- Holds a small power detector in the floor of an aluminium waveguide that carries 6 kW at 2.45 GHz. The detector reads the power that comes back.
- The floor is 5 mm thick and has a 14.1 mm hole. This part must not stand up into the guide, and no gap may open round it.
- The detector, 70 g, has an M10 × 1 thread and screws in from below. Its threaded end stops 3 mm short of the guide's inner face.
- It is turned by hand until it reads best, then fixed by a lock nut 17 mm across flats, which needs a flat face to bear on.
- Flanges leave 51 mm along the guide, with this part in the middle.
- Indoor air. 20 a year.

The guide's wall alone is too thin for this thread. The detector stops 3 mm short of the inner face, so a 5 mm wall would hold it by 2 mm, or two turns. The boss adds 6 mm outside, and 8 mm of thread then engages.

It is a stepped ring turned from aluminium bar and brazed in, which closes the joint to microwaves. The 14 mm spigot is 5 mm long and ends flush with the guide's inner face. In its 14.1 mm hole it has 0.05 mm a side for the braze. The shoulder sets the depth and gives a ring 3 mm wide to braze against the wall.

The outside is 20 mm because the lock nut measures 17 / cos 30° = 19.6 mm over its corners, so all of it bears on the boss. The M10 × 1 thread runs right through and leaves 2 mm of metal in the spigot. Brazing softens the alloy, but eight turns of thread still hold a 70 g detector easily.

The part in CadQuery (millimetres):

```python
"""Detector boss, drawn upside down: the shoulder lies on z = 0, and the spigot, which points up into the guide's floor, runs toward -z."""

import cadquery as cq

PROBE_BOSS_H, PROBE_BOSSES = 6, {"Sensor boss": (16, 12, 2, 8, 0.75), "Detector boss": (20, 14, 5, 10, 1)}  # outside, spigot, guide's wall, thread, pitch

name = "Detector boss"

d, spigot, wall, thread, _ = PROBE_BOSSES[name]
boss = (
    cq.Workplane("XY")
    .circle(d / 2)
    .circle(thread / 2)
    .extrude(PROBE_BOSS_H)
    .union(cq.Workplane("XY").circle(spigot / 2).circle(thread / 2).extrude(-wall))
)

result = boss
```
